This is the middle of a servo motor's frame. It joins two end bells, holds the stator stack and gets rid of its heat. Stations are measured from its front end.

- End bells: joint faces 238 mm apart; each has a round spigot 111.97 mm across and 6 mm long, with an O-ring, and takes a 3 mm dowel 59.5 mm below the axis.
- Eight M5 bolts run lengthwise from bell to bell on a 123 mm circle, the first at 22.5°, and enter from the rear.
- Steel stack: 111.9 mm across, 214 long, front face at 16. A notch along its bottom has its floor 54 mm from the axis; an M5 dog-point screw enters it at 210.
- It must hold 19 N m and pass about 240 W, at up to 114 °C.
- M8 washers, 16 mm across, sit ahead of it on the diagonals, 72.5 mm out; screws and tools pass alongside.
- Width up to 127 mm, that of the motor's flange; 3,000 a year.

The section is the same from end to end, so I extrude it in 6063-T6, with the eight 5.5 mm bolt holes in the die. It is then sawn, faced, bored and drilled.

An octagon 126 mm across suits the neighbours. Its corners give the bolts metal, and its bevels lie 63.6 mm from the axis, just inside the washers' edge at 64.5.

The stack seat is bored to 111.7 mm and the housing shrunk on hot. At 114 °C aluminium outgrows the steel by 11.4e-6 × 111.7 × 94 = 0.12 mm, which leaves 0.08 of the 0.2 mm grip for torque and heat flow. A land of 110.5 mm stops the stack at 16.

Both ends are bored to 112 mm, 7 deep, with a 30° lead for the O-rings. That leaves 2.75 mm of wall to the bolt holes. The holes open to 6.5 mm at the rear, where the long bolts enter. The dog screw's M5 thread runs through the full 7 mm wall.

CAD program (build123d, mm):

```python
"""Housing, with its front end at z = 0, its length toward -z and +y up.

A name that ends in _AT is a station counted from the motor's mounting face, which lies 26 mm ahead of the front end.
"""

from math import cos, hypot, radians, sin, tan
from build123d import *

BODY, BODY_FLAT, BODY_EDGE = 126, 54, 4
FRONT_LONG = 26
HOUSING_LONG = 238
LEAD_IN = 0.5
HOUSING_FRONT_AT = -FRONT_LONG
TIES, TIE_CIRCLE, TIE_FIRST = 8, 123, 22.5
TIE_HOLE = 5.5
TIE_FUNNEL_D = 6.5
BORE, BORE_LEAD, REGISTER_DEEP, LAND_D = 112, 1, 7, 110.5  # both registers, and the land that the stack stops on
STATOR_SEAT_D = 111.7
DOWEL_D = 3
DOWEL_R = 59.5
DOWEL_LEAD_D = 3.6
DOWEL_HOLE_DEEP = 8.5
LOCK_SCREW_AT = -236
PAD_WIDE = 44
STACK_AT = -42
NOTCH_FLOOR = 54
TOP = (Align.CENTER, Align.CENTER, Align.MAX)


def polar(r, angle):
    return r * cos(radians(angle)), r * sin(radians(angle))


def circle_of(d, count, first=0):
    return [polar(d / 2, first + 360 * k / count) for k in range(count)]


def lean(length, angle):
    return length * tan(radians(angle))


TIE_PLACES = circle_of(TIE_CIRCLE, TIES, TIE_FIRST)
DOWEL_PLACE = (0, -DOWEL_R)


def section(points, rounds=(), radius=0):
    """A half section (r, z) to revolve; the corners listed under rounds get the radius."""
    with BuildSketch(Plane.XZ) as sketch:
        Polygon(*points, align=None)
        if rounds:
            fillet([v for v in sketch.vertices() if any(hypot(v.X - points[k][0], v.Y - points[k][1]) < 1e-6 for k in rounds)], radius)
    return sketch.sketch


def octagon(across, flat, edge, pad_high=0):
    """The body's outline; with pad_high, a receptacle's pad stands on its top flat."""
    with BuildSketch() as sketch:
        Rectangle(across, across)
        chamfer(sketch.vertices(), (across - flat) / 2)
        if pad_high:
            Rectangle(PAD_WIDE, pad_high, align=(Align.CENTER, Align.MIN))
        fillet(sketch.vertices(), edge)
    return sketch.sketch


def drilled(d, deep):
    """A blind hole from z = 0 downward, with the drill's point."""
    with BuildPart() as hole:
        revolve(section([(0, 0), (d / 2, 0), (d / 2, -deep), (0, -deep - lean(d / 2, 20))]), Axis.Z)
    return hole.part


def from_behind(z):
    return Plane((0, 0, z), x_dir=(-1, 0, 0), z_dir=(0, 0, -1))


r, lead, land, seat, stack = BORE / 2, lean(BORE_LEAD, 30), LAND_D / 2, STATOR_SEAT_D / 2, STACK_AT - HOUSING_FRONT_AT
rear = REGISTER_DEEP - HOUSING_LONG
with BuildPart() as housing:
    extrude(octagon(BODY, BODY_FLAT, BODY_EDGE), amount=-HOUSING_LONG)
    revolve(section([(0, 0), (r + lead, 0), (r, -BORE_LEAD), (r, -REGISTER_DEEP), (land, -REGISTER_DEEP), (land, stack), (seat, stack), (seat, rear), (r, rear - LEAD_IN),
                     (r, BORE_LEAD - HOUSING_LONG), (r + lead, -HOUSING_LONG), (0, -HOUSING_LONG)]), Axis.Z, mode=Mode.SUBTRACT)
    with Locations(from_behind(-HOUSING_LONG)):
        with Locations(*TIE_PLACES):
            CounterSinkHole(TIE_HOLE / 2, TIE_FUNNEL_D / 2, HOUSING_LONG, 90)  # extruded with the section
    with Locations(Plane.XY, from_behind(-HOUSING_LONG)):
        with Locations(DOWEL_PLACE):
            add(drilled(DOWEL_D, DOWEL_HOLE_DEEP), mode=Mode.SUBTRACT)
            Cone(0, DOWEL_LEAD_D / 2, DOWEL_LEAD_D / 2, align=TOP, mode=Mode.SUBTRACT)
    with Locations(Plane((0, -BODY / 2, LOCK_SCREW_AT - HOUSING_FRONT_AT), z_dir=(0, -1, 0))):
        Hole(5 / 2, BODY / 2 - NOTCH_FLOOR)  # M5

result = housing.part
```
